A steel cam turns in the middle of a 690 V switch, between two poles. Something has to insulate it from them and stop arc gas from crossing. Heights count from the switch's back; all is centred on the shaft.

- Cam: 33.2 mm diameter, from height 12 up.
- Base: floor at 4; a boss of 33.2 mm up to 10, with a notch 2.4 mm wide on the left and on the right, each cut in to 13.8 mm from the axis.
- Lid of the space: at 63.
- Round it slides a contact carrier 27 mm high with a hole of 38.2 mm, opening to 38.7 at its top. Its underside moves between 4 and 36.
- Two bosses on the carrier, 13 mm wide, reach inward above and below the shaft to 17 mm from the axis, and up to 19.5 above its underside. Each holds a roller that runs in the cam.
- Outside each boss a stem of the carrier, at least 17 mm wide, stands just clear of the hole and rises to 54.6 above the carrier's underside.
- The carrier is fitted first; this part follows from the front.
- It must not turn.

Between cam and carrier there is only a ring about 2.5 mm wide, so the part is a thin tube: 1.4 mm of wall, 38 mm outside at the top and 37 at the foot. That taper is the mould's draft, and it also leads the tube down through the carrier.

It stands from 4 to 62.8, trapped under the lid with 0.2 mm of play, and needs no fastener.

Two slots 13.7 mm wide pass the carrier's bosses with 0.35 mm a side. They end at 55.9, just above the bosses' highest place at 55.5. They are open at the foot, because the tube is pushed down over bosses that are already there. The ring left above them holds the tube together. Above the carrier, its stems cover the slots against arc gas: even at the carrier's lowest place they reach 58.6. Below the carrier nothing covers them: as the contacts part, its underside is still at 17.5, and the slots lie open from there down to the base's boss at 10. Whether arc gas crosses there before the carrier is down, a breaking test of the switch at 690 V must show.

Two keys inside the foot, 2 mm wide, enter the base's notches and stop it turning.

PBT-GF30 V0 insulates, resists flame and moulds well at this wall. Two slides form the slots.

The model, in FreeCAD:

```python
"""Cam sleeve. Insulates the steel cam from the two middle poles, and is the partition between them. The carrier's stems cover the slots for its rollers."""

import math

import FreeCAD as App
import Part
from FreeCAD import Vector

DRAFT = 1
BORE_DRAFT = 0.5
ROOT_R = 1
PLAY = 0.2  # a side, round what sits or runs in a moulding
SNUG = 0.1  # a side, round what a moulding locates
END_PLAY = 0.4  # lengthwise, for what lies between two pieces
SIDES = (-1, 1)
HALF_TURNS = (0, 180)
SWITCH_FLOOR = 4
SLIT = 0.35
GAP, LAND = 10, 7  # between the open contacts; over which the closed ones lie flat on each other
HORN_H = 2
BEVEL_H = 6
STROKE = GAP + HORN_H + BEVEL_H + LAND
BLADE_H = 20
CARRIER_FLOOR = 3.4
CARRIER_H = 2 * CARRIER_FLOOR + BLADE_H + PLAY
RING_Y = 23.9
WELL_R = 19.1
OVERRUN = 3.5  # room beyond each end of the stroke, in which the buffers stop the carrier
CARRIER_Z = SWITCH_FLOOR + OVERRUN
HIGHEST_Z = CARRIER_Z + STROKE + OVERRUN
CARRIER_STOP_Z = HIGHEST_Z + CARRIER_H
ROLLER_Y = 14.1
ROLLER_Z = 13
ROLLER_BOSS_W = 13
SLEEVE_T, SLEEVE_SEAT_Z, SLEEVE_KEY, SLEEVE_KEY_X = 1.4, 10, (4, 2), 16


def rect(w, h, r, at, z):
    """Outline of a rectangle with rounded corners, centred on at, at height z."""
    x, y = w / 2 - r, h / 2 - r
    centres = [(x, y), (-x, y), (-x, -y), (x, -y)]
    arcs = [
        Part.makeCircle(r, Vector(at[0] + cx, at[1] + cy, z), Vector(0, 0, 1), 90 * i, 90 * (i + 1))
        for i, (cx, cy) in enumerate(centres)
    ]
    edges = []
    for arc, following in zip(arcs, arcs[1:] + arcs[:1]):
        edges += [arc, Part.makeLine(arc.Vertexes[-1].Point, following.Vertexes[0].Point)]
    return Part.Wire(edges)


def pad(w, h, r, at, z0, z1, taper):
    """Rounded block from z0 to z1; with a taper it narrows toward z1, with a negative one it widens."""
    inset = abs(z1 - z0) * math.tan(math.radians(taper))
    start = rect(w, h, r, at, z0)
    end = rect(w - 2 * inset, h - 2 * inset, r - inset, at, z1)
    return Part.makeLoft([start, end], True, True)


def drafted_disc(r, z0, z1, taper):
    """Round block that has the radius r at its upper end, z1, and narrows toward z0."""
    inset = (z1 - z0) * math.tan(math.radians(taper))
    return Part.makeCone(r - inset, r, z1 - z0, Vector(0, 0, z0))


def roller_slot(end):
    """The sleeve's slot for one roller and its boss, from inside the bore out to Y = end."""
    top = HIGHEST_Z + ROLLER_Z + ROLLER_BOSS_W / 2 + END_PLAY
    slot = pad(ROLLER_BOSS_W + 2 * SLIT, top, SLEEVE_T / 2, (0, top / 2), -ROLLER_Y, -end, -BORE_DRAFT)
    return slot.rotated(Vector(0, 0, 0), Vector(1, 0, 0), 90)


def sleeve_keys():
    """Two keys inside the sleeve's foot keep it from turning."""
    return [
        pad(*SLEEVE_KEY, ROOT_R / 2, (side * SLEEVE_KEY_X, 0), SWITCH_FLOOR, SLEEVE_SEAT_Z, DRAFT)
        for side in SIDES
    ]


top = CARRIER_STOP_Z - PLAY
tube = drafted_disc(WELL_R - SNUG, SWITCH_FLOOR, top, BORE_DRAFT)
tube = tube.cut(drafted_disc(WELL_R - SNUG - SLEEVE_T, SWITCH_FLOOR, top, BORE_DRAFT))
tube = tube.multiFuse(sleeve_keys()).removeSplitter()
for turn in HALF_TURNS:
    tube = tube.cut(roller_slot(RING_Y).rotated(Vector(0, 0, 0), Vector(0, 0, 1), turn))

result = tube.removeSplitter()
Part.show(result)
```
